Distances run aft from the tail's upright hinge axis; heights from mid-height.

- Two swing arms, one above the other, carry the tail of a robotic fish. This part ties them together and holds the tail behind them.
- Arms: 25 mm wide at their ends, with shallow grooves across them, 12.05 mm wide and centred 42 mm aft, whose floors are 53 mm apart. Each has two 4.5 mm holes, 42 mm aft and 7.5 mm to each side.
- Tail: bears on the part's aft face at 48 mm, with two 4.5 mm holes on the centre line, 14 mm above and below the middle.
- Ahead: a crank's screw sweeps as far aft as 35.5 mm.
- Load: 50 N sideways, 171 mm aft.
- Flooded with fresh water. One in each fish, 20 a year.

The sweep of the crank leaves 12.5 mm between 35.5 and 48 mm, so the post is 12 mm thick and clears the crank's screw by 0.5 mm. It is a plain block of 6061-T6, 25 x 53 mm, milled lying flat and anodised against the water.

Its ends fit the arms' grooves, which take the turning load, so the screws only clamp. Each end has two M4 threads 9 mm deep, 7.5 mm off the middle. In a 12 mm post they keep 4 mm of metal on either side.

The tail's two screws go into M4 threads cut right through. The 50 N load turns the tail on the aft face with 50 x 123 = 6.2 N m. With the face's edge 12.5 mm from the screws, each carries about 250 N, which M4 holds easily.

CAD program (CadQuery, mm):

```python
"""Arm post. Its fore face lies on z = 0, 36 mm aft of the hinge axis; z runs aft, and y up from mid-height."""

import cadquery as cq

PIVOT_H = 48
HINGE_COLLAR_T = 1.5
ARM_Y = PIVOT_H / 2 + HINGE_COLLAR_T
ARM_GROOVE = 1
POST_W = 25
POST_T = 12
POST_SCREW_X = 7.5
POST_SCREW_Y = 14
POST_H, POST_THREAD = 2 * (ARM_Y + ARM_GROOVE), 9

post = (
    cq.Workplane("XY")
    .box(POST_W, POST_H, POST_T, centered=(True, True, False))
    .edges("|Z")
    .fillet(1)
    .faces(">Z")
    .workplane(centerOption="CenterOfBoundBox")
    .pushPoints([(0, POST_SCREW_Y), (0, -POST_SCREW_Y)])
    .hole(4)
)
for end in (">Y", "<Y"):
    post = (
        post.faces(end)
        .workplane(centerOption="CenterOfBoundBox")
        .pushPoints([(POST_SCREW_X, 0), (-POST_SCREW_X, 0)])
        .hole(4, POST_THREAD)
    )

result = post
```
